- The gripper's body and still finger on a small robot arm; it also carries the servo of the moving jaw.
- Datum: centre of the roll servo's horn face; x forward, z toward the moving jaw.
- Roll horn: 20 in diameter, four M3 on a 14 circle. It alone carries the gripper.
- Jaw servo: axis along y at x = 24.4, z = 20.2, tail toward −z. Case 24.7 (x) x 32 (y), from z = 30.3 to −14.9.
- The moving jaw's cheeks, of radius 10, turn about that axis from 18.7 to 24 on both sides.
- The moving fingertip lands at x = 103, z = −8, with up to 37 N.
- A camera bracket sits on the left flank, at y = 23: four 2 mm tapping screws at x = 9.5 and 15.5, z = −13.5 and −3.5.
- 400 a year.

One piece serves as palm and finger, so no joint lies in the grip's path. I print it in PLA on its back, with supports; the finger then bends along the layers.

- The palm meets the roll horn with a 24 mm boss. The four screw heads sink to 3.6 mm above the horn and are driven through the empty servo pocket, so the jaw servo goes in afterwards.
- The flanks are 46 mm apart outside, which leaves 6.8 mm beside the servo for its screws and the camera bracket's. Round the jaw axis they are cut back to a radius of 10.4 mm for the turning cheeks.
- The finger tapers to the tip, with three low steps on its inner face. At x = 86.6 it is 13.5 x 6 mm: 37 × 16.4 / 80 = 7.6 MPa, low for PLA.

The part in build123d (millimetres):

```python
"""Fixed jaw."""

import math
from build123d import *

X, Y, Z = Vector(1, 0, 0), Vector(0, 1, 0), Vector(0, 0, 1)
SIDES = (-1, 1)
THROUGH = 150  # a cut that is longer than its way through any piece
JAW_OUT, JAW_UP = 24.4, 20.2
PLAY = 0.2
M2_CLEAR, M2_HEAD, M2_PILOT = 2.3, 4.2, 1.6
M3_CLEAR, M3_HEAD = 3.4, 6
M2_FLOOR = 1.4  # under the head of a 2 x 6 tapping screw, which then grips over two diameters
PIN_HOLE = 2  # for tying on pads and leads
LEAD_IN = 0.6
ROOF_HEIGHT = 1.3  # of a pointed hole, in radii
SERVO_NOSE = 10.1
SERVO_TAIL = 35.1
SERVO_W = 24.7
SERVO_H = 32
STRIP_W = 14
STRIP_H = 35
LUG_PITCH, LUG_NEAR, LUG_FRONT, LUG_BACK, LUG_DEPTH = 20.5, 8.3, 29, 32.8, 6  # screw holes: across, and back from the axis
HORN_FACE = 18.7
HORN_CIRCLE = 14
HORN_FLOOR = 3.6
POCKET_W, POCKET_H, POCKET_END = SERVO_W + 2 * PLAY, SERVO_H + 2 * PLAY, SERVO_TAIL + PLAY
PALM_BOSS, PALM_X, PALM, PALM_EDGE = 24, 6, [(23, -14), (23, 19), (17, 31)], 2.4  # one half, in y and z
PALM_W, PALM_RELIEF, PALM_CORNER, PALM_SILL = PALM[0][0], 10.4, 2.5, -8.2  # the driver reaches the horn's screws over the sill
PALM_POST = [(PALM_X, 16), (15, 16), (18, 12), (17, 8), (14.5, 8), (14.5, 2)]  # round the servo's near screw, in x and z like the fingers
PALM_RIM, PALM_FLOW = (35, -4.6), [(41, -6.5), (39, -13.3), (52, -13.3)]  # the rim's end, and the curve from there into the finger's inner face
PALM_CROWN = [(-23.2, -8), (-22, -3.4), (-18.6, 0.6)]  # the right flank leans in to its rim: an arc in y, and in z from the rim
FINGER_PADS = [(67, -13.3), (86.6, -11.6), (96.4, -9.9), (106.4, -8)]
FINGER_BACK, FINGER_BACK_R = [(106.4, -10), (103, -12.5), (69, -23), (39, -36), (PALM_X, -36)], 120
FINGER_ROOT, FINGER_STEP = 31, 4
FINGER_ROWS = [(PALM_W, 12.5), (21.6, 12.5), (18.7, 12.3), (15.8, 12), (13.6, 11.5), (12, 11), (10.9, 10.5), (10.1, 10), (9.5, 9.5)]
FINGER_OGEE, FIXED_TIP, FIXED_TIP_R = (-15, -21, -19, -27), 4.4, 4  # the ogee's levels; the half width at the tip
FIXED_HOLES = [(9, -32.5), (22, -32.5), (35, -32.5), (52, -26), (61, -22.5), (70.5, -19), (80, -16), (89, -13.6)]
WEB_SCREWS = [(x, z) for x in (9.5, 15.5) for z in (-13.5, -3.5)]


def frame(origin=(0, 0, 0), x=X, z=Z):
    return Plane(origin, x_dir=x, z_dir=z).location


def facing(origin, way):
    """A screw's place: it bears at origin, and its head points along way."""
    return Plane(origin, z_dir=way).location


def both(width):
    return -width / 2, width / 2


def mirrored(half):
    """A whole outline from its half on the positive side of the second coordinate."""
    return [*half, *[(u, -v) for u, v in reversed(half)]]


def ring(diameter, angles, z=0):
    return [Rot(0, 0, a) * Pos(diameter / 2, 0, z) for a in angles]


JAW_SERVO = frame((JAW_OUT, 0, JAW_UP), Z, Y)
ROLL_HORN = frame((-HORN_FACE, 0, 0), Y, X)
HORN_ANGLES = range(45, 360, 90)
HORN_SCREWS = ring(HORN_CIRCLE, HORN_ANGLES, HORN_FACE + HORN_FLOOR)


def lugs(back, height, side=1):
    """A pair of screws into a servo's case, on the horn's side (1) or the idler's (-1)."""
    return [facing((-back, s * LUG_PITCH / 2, side * height), Z * side) for s in SIDES]


LUG_SEAT = POCKET_H / 2 + M2_FLOOR
TAIL_SCREWS = lugs(LUG_FRONT, LUG_SEAT) + lugs(LUG_BACK, LUG_SEAT, -1)
JAW_SCREWS = TAIL_SCREWS + lugs(LUG_NEAR, LUG_SEAT, -1)[:1] + lugs(LUG_NEAR, LUG_SEAT)[:1]
WEB_SEATS = [facing((x, PALM_W + M2_FLOOR, z), Y) for x, z in WEB_SCREWS]


def block(xs, ys, zs, mode=Mode.ADD):
    with Locations(tuple(sum(span) / 2 for span in (xs, ys, zs))):
        Box(*(abs(b - a) for a, b in (xs, ys, zs)), mode=mode)


def cut(xs, ys, zs):
    block(xs, ys, zs, Mode.SUBTRACT)


def rod(d, z0, z1, mode=Mode.ADD):
    with Locations((0, 0, (z0 + z1) / 2)):
        Cylinder(d / 2, abs(z1 - z0), mode=mode)


def bore(d, z0, z1):
    rod(d, z0, z1, Mode.SUBTRACT)


def outline(points, radius=0):
    with BuildSketch() as sketch:
        Polygon(*points, align=None)
        if radius:
            fillet(sketch.vertices(), radius)
    return sketch.sketch


def circles(d, centres):
    with BuildSketch() as sketch:
        with Locations(*centres):
            Circle(d / 2)
    return sketch.sketch


def teardrops(d, centres):
    """Holes with a pointed roof, which print lying without support; a short bridge blunts the point."""
    r, k = d / 2, math.sqrt(0.5)
    top = r * ROOF_HEIGHT
    with BuildSketch() as sketch:
        with Locations(*centres):
            Circle(r)
            Polygon((0, 0), (r * k, r * k), (r / k - top, top), (top - r / k, top), (-r * k, r * k), align=None)
    return sketch.sketch


def prism(sketch, along, span, mode=Mode.ADD, at=Location()):
    """Extrudes a sketch over a span of x (sketch in y, z), of y (sketch in x, z) or of z (sketch in x, y)."""
    low, high = sorted(span)
    plane = {"x": Plane.YZ.offset(low), "y": Plane.XZ.offset(-high), "z": Plane.XY.offset(low)}[along]
    plane = Plane(at * plane.location)
    extrude(sketch.moved(plane.location), high - low, dir=plane.z_dir, mode=mode)


def screw_holes(seats, clear, head, grip, sink=THROUGH, at=Location()):
    """Clearance holes under the heads, and counterbores over them."""
    with Locations(*[at * seat for seat in seats]):
        bore(clear, -grip, 0)
        bore(head, 0, sink)


def pointed_heads(seats, head, depth, way, at=Location()):
    """Points the counterbores over these seats toward way, so that they print without support."""
    for seat in seats:
        mouth = Plane(seat)
        prism(teardrops(head, [(0, 0)]), "z", (0, depth), Mode.SUBTRACT, at * frame(mouth.origin, way.cross(mouth.z_dir), mouth.z_dir))


def servo_pocket(at, mouth):
    """The room of a servo that slides in tail first, with a lead-in where the pocket opens at x = mouth."""
    with Locations(at):
        cut((-POCKET_END, SERVO_NOSE), both(POCKET_W), both(POCKET_H))
        cut((-POCKET_END, SERVO_NOSE), both(STRIP_W + 2 * PLAY), both(STRIP_H + 2 * PLAY))
    flare = [(mouth - LEAD_IN, POCKET_H / 2), (mouth, POCKET_H / 2 + LEAD_IN), (SERVO_NOSE, POCKET_H / 2 + LEAD_IN)]
    prism(outline(mirrored(flare)), "y", both(POCKET_W), Mode.SUBTRACT, at)


def finger_section(upper, lower):
    """Across the fixed jaw: each flank runs down from the upper half width over an ogee to the lower one."""
    top, bottom = PALM_POST[0][1] + 1, FINGER_BACK[-1][1] - 1
    with BuildSketch() as section:
        with BuildLine():
            for s in SIDES:
                Bezier(*[(s * y, z) for y, z in zip((upper, upper, lower, lower), FINGER_OGEE)])
            for y, z, end in ((upper, FINGER_OGEE[0], top), (lower, FINGER_OGEE[-1], bottom)):
                Polyline((-y, z), (-y, end), (y, end), (y, z))
        make_face()
    return section.sketch


palm, shank = JAW_OUT - POCKET_W / 2, FINGER_ROOT + (len(FINGER_ROWS) - 1) * FINGER_STEP
pads = [spot for (x, z), (_, above) in zip(FINGER_PADS, FINGER_PADS[1:]) for spot in ((x, z), (x, above))]
with BuildPart() as part:
    # One body from the palm to the fingertip, trimmed to its side view
    prism(finger_section(*FINGER_ROWS[0]), "x", (PALM_X, FINGER_ROOT))
    loft([finger_section(*row).moved(Plane.YZ.offset(FINGER_ROOT + k * FINGER_STEP).location) for k, row in enumerate(FINGER_ROWS)])
    with BuildSketch() as plan:
        Polygon(*mirrored([(shank, FINGER_ROWS[-1][0]), (FINGER_PADS[-1][0], FIXED_TIP)]), align=None)
        fillet(plan.vertices().group_by(Axis.X)[-1], FIXED_TIP_R)
    prism(plan.sketch, "z", (FINGER_BACK[-1][1], 0))
    with BuildSketch() as profile:
        with BuildLine():
            Bezier(PALM_RIM, *PALM_FLOW)
            Polyline(PALM_FLOW[-1], *pads, FINGER_PADS[-1], *FINGER_BACK, *PALM_POST, PALM_RIM)
        make_face()
        fillet(profile.vertices().sort_by_distance(FINGER_BACK[2])[0], FINGER_BACK_R)
        fillet([profile.vertices().sort_by_distance(spot)[0] for spot in (*FINGER_BACK[-2:], PALM_POST[0])], PALM_CORNER)
    prism(profile.sketch, "y", both(THROUGH), Mode.INTERSECT)
    with BuildSketch() as crown:
        with BuildLine():
            ThreePointArc(*PALM_CROWN)
            Polyline(PALM_CROWN[-1], (-SERVO_H, PALM_CROWN[-1][1]), (-SERVO_H, PALM_CROWN[0][1]), PALM_CROWN[0])
        make_face()
    start, end = (Vector(x, 0, z) for x, z in (PALM_POST[-1], PALM_RIM))
    extrude(crown.sketch.moved(Pos(start) * Plane.YZ.location), SERVO_H, dir=(end - start).normalized(), mode=Mode.SUBTRACT)
    prism(circles(PIN_HOLE, FIXED_HOLES), "y", both(SERVO_H), Mode.SUBTRACT)
    # Plate on the roll horn, and the pocket of the jaw's servo
    with BuildPart() as plate_on_horn:
        prism(outline([*PALM, *[(-y, z) for y, z in reversed(PALM)]], 2 * PALM_EDGE), "x", (PALM_X, palm))
        fillet([e for e in plate_on_horn.edges() if e.bounding_box().size.X < 0.01], PALM_EDGE)
    prism(circles(PALM_BOSS, [(0, 0)]), "x", (0, PALM_X))
    servo_pocket(JAW_SERVO, PALM_POST[0][1] - JAW_UP)
    cut((JAW_OUT, PALM_FLOW[-1][0]), both(POCKET_H), (PALM_SILL, 0))
    with Locations(JAW_SERVO):
        bore(2 * PALM_RELIEF, -SERVO_H, SERVO_H)
    screw_holes(JAW_SCREWS, M2_CLEAR, M2_HEAD, M2_FLOOR, at=JAW_SERVO)
    pointed_heads(TAIL_SCREWS, M2_HEAD, LUG_DEPTH, X, JAW_SERVO)
    screw_holes(HORN_SCREWS, M3_CLEAR, M3_HEAD, HORN_FLOOR, palm, ROLL_HORN)
    with Locations(*WEB_SEATS):
        bore(M2_PILOT, -LUG_DEPTH - LEAD_IN, 0)

result = part.part
```
